When rope is pulled off a winch drum by hand, a small sprung pad rubs on the drum's flange so that it does not overrun. The pad sits in a steel barrel, 31.75 mm outside and 60 mm long. We need the bracket that holds the barrel.

- The barrel points squarely at the flange and begins 4 mm from its face. Its axis is 137 mm behind the drum's axis and 56 mm below it.
- The frame offers a seat 36 mm wide, with its middle 148 mm outboard of the flange face and its top 98 mm below the drum's axis. Two M8 threads in it lie 113 and 157 mm behind that axis.
- A bearing pedestal ends 91 mm behind the axis.
- The pad presses with up to 200 N and drags with up to 80 N.

100 a year, outdoors. It must unbolt for a new pad.

The seat is far outboard and the barrel must stand upright to the flange, so the bracket is an L: a foot 135 mm long and an upright 68 mm high, bent from one plate. One bend replaces a weld and a second piece.

The foot hangs over by 130 mm from the seat's edge to the pad. The pad's thrust gives 200 × 42 = 8.4 N m and its drag 80 × 130 = 10.4 N m. On a section 78 × 4.76 mm that is about 64 MPa, well within S235.

The upright stands 30 mm off the flange and holds the barrel near its middle, in a 32 mm hole where it is welded. Two 9 mm holes take the M8 screws. The near edge is 6 mm clear of the pedestal. The flat is laser-cut with all its holes, bent, and painted with the barrel.

The model, in build123d:

```python
"""Brake bracket.

x = 0 is the edge next to the pedestal, 97 mm behind the drum's axis, and +x points further behind it.
y = 0 is the upright's face toward the flange, 30 mm outboard of the flange's face, and +y points to the flange.
z = 0 is the foot's underside, on the seat. RAIL_Y (the seat's middle) and BRAKE_Y are measured from the middle of the drum's width.
"""

from build123d import *

SKIN = 0.91
LIGHT = 4.76
TUBE = 50.8
HALF = TUBE / 2
CLEAR = {6: 6.6, 8: 9, 10: 11, 14: 15.5}
BEND_R = {SKIN: 1.3, LIGHT: 5}
BOX_W = 570
RAIL_Y = BOX_W / 2 - HALF
BRAKE_W = 78
BRAKE_BOLT_XS = (16, 60)
BRAKE_Y = -141
BRAKE_AT = (40, 42)
BRAKE_FOOT = 135
BRAKE_H = 68
BRAKE_LINE = [(-BRAKE_FOOT, LIGHT / 2), (-LIGHT / 2, LIGHT / 2), (-LIGHT / 2, BRAKE_H)]
BRAKE_HOLE = 32
BASE = (Align.CENTER, Align.CENTER, Align.MIN)
X = Vector(1, 0, 0)


def folded(line, thickness, plane):
    """The section of a sheet whose middle follows the line, with its bends."""
    with BuildSketch(plane) as sketch:
        with BuildLine():
            FilletPolyline(*line, radius=BEND_R[thickness] + thickness / 2)
        trace(line_width=thickness)
    return sketch.sketch


with BuildPart() as bracket:
    extrude(folded(BRAKE_LINE, LIGHT, Plane.YZ), amount=BRAKE_W, dir=X)
    with Locations(*[(x, -RAIL_Y - BRAKE_Y) for x in BRAKE_BOLT_XS]):
        Cylinder(CLEAR[8] / 2, LIGHT, align=BASE, mode=Mode.SUBTRACT)
    with Locations((BRAKE_AT[0], 0, BRAKE_AT[1])):
        Cylinder(BRAKE_HOLE / 2, 2 * LIGHT, rotation=(90, 0, 0), mode=Mode.SUBTRACT)

result = bracket.part
```
